The left ankle drive of a walking exoskeleton turns a frame that holds the wearer's shoe. This is the upright member beside the shoe's inner side; steel stirrups under heel and toe hang on it.

Datum: the floor point under the ankle axis, forward and up. Depths are from the plane between the legs.

- Ankle shaft at (0, 118): 43 mm flange, end face at 59.4; six M4 on a 30 mm circle, four 4 mm dowels at 16 mm radius, ±30° and ±150° from straight down.
- The drive's stop spans ±30° about a line leaning 10° back. Travel is 35° toes up, 15° down.
- Stirrups lie against its inner face at 54: M4 at (−32, 24), (−44, 17), (119, 26), (127, 17).
- Instep strap: M4 at (34, 72).
- On its outer face at 60 lie a heel band, held by the two heel screws, the instep strap's end, and the toe strap's end, at (119, 26). The ankle's cover passes 0.5 mm off that face.
- Loads: 60 N m from the drive; 480 N down at 125 forward, 110 out.
- Indoor use; 20 a year.

The 480 N acts under the middle of the shoe, about 51 mm to the side of this plate. So the toe arm is twisted by 480 × 0.051 = 24 N m as well as bent.

Stress from twist falls with the square of the thickness. The plate is 6 mm at heel and ankle, and 10 mm along the toe arm as far as the toe stirrup, which cuts the twist stress there to about a third. The extra 4 mm is on the shoe's side, so the stirrups' face stays flat. I estimate 280 MPa in 7075-T6, to be tested.

It is milled from one plate. Two windows leave a triangulated arm with less mass. The hub rises to 63 mm, seats the shaft's flange in a 43 mm bore and slides over its dowels with 4.05 mm holes. Lugs of 34.5 mm radius meet the drive's stop 1.5° past each end of travel.

A cutter can't leave sharp inner corners where the lugs meet the hub, so they have a 1 mm radius, which ends 25.48 mm from the axis. A larger one would press on the rubber buffers in the drive's stop, which begin 25.5 mm from the axis. Two more inner corners, where the lugs' rim meets the plate's edges at about (−25, 94) and (17, 88), carry the shoe's load and have a 3 mm radius.

The part in CadQuery (millimetres):

```python
"""Left foot bracket: x forward and y up from the floor under the ankle.

It is drawn as the right one and mirrored at the end, so in the result depths run toward -z.
"""

from math import cos, radians, sin, tan
import cadquery as cq

ANKLE_HEIGHT = 118
ANKLE_RANGE = (-15, 35)
OUTER = 60
LEAD_IN = 0.4
OVERTRAVEL = 1.5
CLEAR = {2: 2.2, 3: 3.4, 4: 4.5, 5: 5.5, 6: 6.6}
DOWEL_HOLE = 4.05
SUNK_HEAD = 2.24
ANKLE_MOTOR_TILT = 10
NECK_SPREAD = 30
SHAFT_SEAT = 43
FLANGE_Z = (53.8, 59.4)
HUB_CIRCLE = 30
HUB_DOWEL_R = 16
HUB_R = 24.5
LUG_R = 34.5
HUB_Z = (54, 63)
LUG_FILLET, RIM_FILLET = 1, 3  # a larger one beside the hub would press on the stop's buffers
RIM_CORNERS = [(-25, 94), (17, 88)]  # about where the lugs' rim meets the plate's edges
POST_D = 10
HEEL_PIVOT, HEEL_SCREW, TOE_PIVOT, TOE_SCREW, INSTEP_PIVOT = (-32, 24), (-44, 17), (119, 26), (127, 17), (34, 72)
BRACKET = [(-24, 110), (-26, 53, 10), (-58, 20, 4), (-56, 12, 2), (-19, 12, 4), (12, 34, 40), (66, 25, 200), (110, 15, 20), (116, 12, 4),
           (135, 12, 2), (130, 35, 10), (75, 56, 100), (45, 71, 10), (35, 86, 7), (24, 74, 6), (22, 57, 3.2), (14, 59, 3.2), (20, 110)]
BRACKET_WINDOWS = [[(20, 46, 2.2), (41, 62, 2.2), (61, 48, 2.2), (49, 38, 2.2)], [(57, 38, 2.2), (69, 51, 2.2), (108, 33, 3.2), (103, 25, 2.2)]]
TOE_ARM_T, TOE_ARM = 10, [(-35, 60), (5, 62, 50), (19, 65), (39, 61.5, 10), (49, 76), (116, 46), (109.5, 29, 10), (109.5, 8), (15, 8)]
CENTRE = [(0, 0)]


def polar(r, angle):
    """A point r from the origin, turned forward from straight down."""
    return r * sin(radians(angle)), -r * cos(radians(angle))


HUB_SCREWS, HUB_DOWELS = [polar(HUB_CIRCLE / 2, 60 * k) for k in range(6)], [polar(HUB_DOWEL_R, a) for a in (-150, -30, 30, 150)]


def slab(points, z0, z1):
    """A plate from z0 to z1 through corners (x, y) or (x, y, radius)."""
    corners = []
    for before, here, after in zip(points[-1:] + points[:-1], points, points[1:] + points[:1]):
        p = cq.Vector(*here[:2])
        if len(here) == 2:
            corners.append([p])
            continue
        a, b = (cq.Vector(*before[:2]) - p).normalized(), (cq.Vector(*after[:2]) - p).normalized()
        half, r = a.getAngle(b) / 2, here[2]
        corners.append([p + a * (r / tan(half)), p + (a + b).normalized() * (r / sin(half) - r), p + b * (r / tan(half))])
    start = corners[-1][-1]
    outline = cq.Workplane("XY", origin=(0, 0, z0)).moveTo(start.x, start.y)
    for corner in corners:
        outline = outline.lineTo(corner[0].x, corner[0].y)
        if len(corner) == 3:
            outline = outline.threePointArc(corner[1], corner[2])
    return outline.close().extrude(z1 - z0)


def nearest(edges, points):
    return [min(edges, key=lambda e: (e.Center().x - p[0]) ** 2 + (e.Center().y - p[1]) ** 2) for p in points]


def at_ankle(z):
    return cq.Workplane("XY", origin=(0, ANKLE_HEIGHT, z))


def output_hub(motor_tilt, travel, body, top):
    """A plate with its hub dowelled to the ankle shaft's flange, and two lugs that meet the drive's stop just past the ends of the travel."""
    neck = 180 + motor_tilt
    start, end = neck - NECK_SPREAD - travel[1] - OVERTRAVEL, neck + NECK_SPREAD - travel[0] + OVERTRAVEL
    thickness = top - HUB_Z[0]
    rim = [polar(2 * LUG_R, start + (end - start) * k / 4) for k in range(5)]
    free = at_ankle(HUB_Z[0]).polyline([(0, 0), *rim]).close().extrude(thickness)
    plate = (
        at_ankle(HUB_Z[0]).circle(LUG_R).extrude(thickness)
        .cut(free)
        .union(at_ankle(HUB_Z[0]).circle(HUB_R).extrude(thickness))
        .union(slab(body, HUB_Z[0], top))
    )
    lug_corners = [(x, y + ANKLE_HEIGHT) for x, y in (polar(HUB_R, start), polar(HUB_R, end))]
    for corners, radius in ((lug_corners, LUG_FILLET), (RIM_CORNERS, RIM_FILLET)):
        plate = plate.newObject(nearest(plate.edges("|Z").vals(), corners)).fillet(radius)

    # the shaft's seat, a bore with a lead-in at its mouth
    plate = (
        plate.union(at_ankle(top).circle(HUB_R).extrude(HUB_Z[1] - top))
        .cut(at_ankle(HUB_Z[0]).circle(SHAFT_SEAT / 2).extrude(FLANGE_Z[1] - HUB_Z[0]))
        .edges(cq.selectors.NearestToPointSelector((0, ANKLE_HEIGHT, HUB_Z[0])))
        .chamfer(LEAD_IN)
    )
    return (
        plate.copyWorkplane(at_ankle(HUB_Z[1]))
        .pushPoints(CENTRE).hole(POST_D + 2)
        .pushPoints(HUB_DOWELS).hole(DOWEL_HOLE)
        .pushPoints(HUB_SCREWS).cskHole(CLEAR[4], 4 * SUNK_HEAD, 90)
    )


def make_right_foot_bracket():
    inner = HUB_Z[0] + TOE_ARM_T
    bracket = output_hub(ANKLE_MOTOR_TILT, ANKLE_RANGE, BRACKET, OUTER)
    bracket = bracket.union(slab(BRACKET, OUTER, inner).intersect(slab(TOE_ARM, OUTER, inner)))
    for window in BRACKET_WINDOWS:
        bracket = bracket.cut(slab(window, 0, inner))
    return (
        bracket.copyWorkplane(cq.Workplane("XY", origin=(0, 0, inner)))
        .pushPoints([HEEL_PIVOT, HEEL_SCREW, TOE_PIVOT]).hole(CLEAR[4])
        .pushPoints([TOE_SCREW]).hole(4)
        .copyWorkplane(cq.Workplane(cq.Plane((*INSTEP_PIVOT, HUB_Z[0]), (1, 0, 0), (0, 0, -1))))
        .pushPoints(CENTRE).cskHole(CLEAR[4], 4 * SUNK_HEAD, 90)
    )


result = make_right_foot_bracket().mirror("XY")
```
